Please draw the short oil line that runs up the side of each press-brake cylinder. During the fast approach it takes 58 l/min from a flow regulator to the tank side of a filling valve, so it sees little more than tank pressure.

Datum is the mouth of the regulator's fitting, which looks straight up. The mouth of the valve's elbow looks down at it from 150 mm above, on the same axis. Both are cutting-ring fittings for 22 mm tube, light series, and each takes the tube 18 mm deep before it seats.

The regulator comes into place with the line already in it: in from the side, then up by 20 mm.

The cylinder's wall is 32 mm from the axis on one side, and a sheet cover 23 mm on the other. Oil mist settles on everything there. Each machine has two cylinders, which makes 80 lines a year.

Both fittings lie on one axis, and the lower one rises into place with the line in it. So a straight piece of tube will do, with no bend and no hose.

It is cut to 150 + 2 x 18 = 186 mm, and seats fully at both ends. The 20 mm lift is enough to bring its upper end into the elbow's 18 mm socket.

The fittings set the outside at 22 mm; the wall is my choice. With hardly any pressure inside, 1.5 mm is enough and leaves a bore of 19 mm. The oil then runs at 967,000 mm³/s / 284 mm² = 3.4 m/s. A 2 mm wall would raise that to 3.8 m/s and bring nothing in return.

The material is seamless hydraulic tube in S235, soft enough for the cutting rings to bite. It is sawn square and painted outside, except for the last 25 mm at each end: there the cutting rings must bite on bare steel, and paint would jam in the sockets. The oil mist keeps the few bare millimetres outside the nuts from rusting. It stands 21 mm clear of the cylinder and 12 mm clear of the cover.

The model, in OpenSCAD:

```openscad
// Approach tube. z = 0 is its lower end, 18 mm below the mouth of the regulator's fitting; z points up.

$fn = 96;

CYL_H = 470;
HOLD_Z = [25, 235];
APPROACH_PORT_Z = 60;
FITTING_SEAT = 12;
FITTING_H = 30;
APPROACH_D = 22;
APPROACH_WALL = 1.5;
ELBOW_LEG = 45;
REGULATOR_BODY = 70;

APPROACH_TUBE_Z = [
    HOLD_Z[1] + REGULATOR_BODY + FITTING_SEAT,
    CYL_H + APPROACH_PORT_Z - ELBOW_LEG + FITTING_H - FITTING_SEAT
];
d = APPROACH_D;
bore = APPROACH_D - 2 * APPROACH_WALL;
length = APPROACH_TUBE_Z[1] - APPROACH_TUBE_Z[0];
eps = 0.01;

difference() {
    cylinder(d = d, h = length);
    translate([0, 0, -eps])
        cylinder(d = bore, h = length + 2 * eps);
}
```
